The part joins a gripper's piston rod to the inner arms of its two fingers; 6,000 a year. It pulls with 104 N and pushes with 121 N.

Heights from the rod's end face:
- The aluminium rod is 5.92 mm across, tapped M3, 7 mm deep.
- A hard cross pin, 2.47 mm, lies at +7.5 mm. It has a 90° countersunk head of 3.1 mm at the front and carries two rollers, each 2.6 mm wide and 3.97 mm across. An E-ring on its rear end bears on the part's back and keeps the pin from sliding forward.
- The two arms, each 2.2 mm thick, lie side by side with 0.4 mm between them. They come from left and right and reach 5.2 mm below the pin.
- A fixed wall stands 4.2 mm in front of the axis; the pin's head may not touch it.
- A fixed block hangs 4.2 mm above the pin's top position. From 3.5 mm in front of the axis to the wall, it hangs only 3.1 mm above it.
- When the gripper closes, the lower 2.8 mm dips into an 8.6 mm hole.

The hole of 8.6 mm and the wall at 4.2 mm both point to a round part of 8 mm. I turn it from stainless 303 bar with its M3 stud in one, then ream the pin hole before milling the fork, so that both cheeks line up.

The fork is 5.4 mm wide: two rollers take 5.2 mm, and the arms keep 0.3 mm from each cheek. Its floor is 5.6 mm below the pin, under the arms' lowest point, which leaves 1.9 mm of solid metal above the shoulder. The cheeks are 1.3 mm thick at the pin and end 2.4 mm above it, short of the block. The 2.5 mm hole is countersunk to 3.6 mm in front, so the pin's head sinks in.

The stud is 6 mm long with a 2.3 mm relief under the shoulder, so that the shoulder seats. That is its weakest section. The push goes through the shoulder, and the pull alone gives 104 / 4.15 = 25 MPa. Tightening loads it more: 0.25 N m, with thread locker, clamps with about 250 / (0.2 × 3) = 417 N, or 100 MPa. With the twist and the whole pull added, that comes to about 155 MPa, and 303 yields at 190 MPa or more. The clamping is four times the pull, so the shoulder stays seated.

CAD program (CadQuery, mm):

```python
"""Rod end. Its shoulder bears on z = 0."""

import cadquery as cq

lead_in = 0.3
edge_break = 0.2
rod_thread = (3, 7, 8.5, 3.3)
rod_end_d, rod_fork_w, rod_fork_deep, rod_end_base, rod_tip = 8, 5.4, 5.6, 1.9, 2.4
stud_d, stud_l, stud_relief_d, stud_relief_l = rod_thread[0], 6, 2.3, 1.3
pin_height = rod_end_base + rod_fork_deep
pin_d = 2.5
pin_sink = 3.6  # the pin's countersunk head sinks in, clear of the fixed wall in front

top = pin_height + rod_tip
half = rod_fork_w / 2

stud = (
    cq.Workplane("XY", origin=(0, 0, -stud_l))
    .circle(stud_d / 2)
    .extrude(stud_l - stud_relief_l)
    .faces("<Z")
    .edges()
    .chamfer(lead_in)
)
relief = cq.Workplane("XY", origin=(0, 0, -stud_relief_l)).circle(stud_relief_d / 2).extrude(stud_relief_l)

fork = (
    cq.Workplane("YZ")
    .polyline(
        [
            (-half, rod_end_base),
            (half, rod_end_base),
            (half, top - lead_in),
            (half + lead_in, top),
            (-half - lead_in, top),
            (-half, top - lead_in),
        ]
    )
    .close()
    .extrude(rod_end_d, both=True)
)

end = (
    cq.Workplane("XY")
    .circle(rod_end_d / 2)
    .extrude(top)
    .faces("<Z or >Z")
    .edges()
    .chamfer(edge_break)
    .union(relief)
    .union(stud)
    .cut(fork)
    .copyWorkplane(cq.Workplane("XZ", origin=(0, -rod_end_d / 2, 0)))
    .pushPoints([(0, pin_height)])
    .cskHole(pin_d, pin_sink, 90)
)

result = end
```
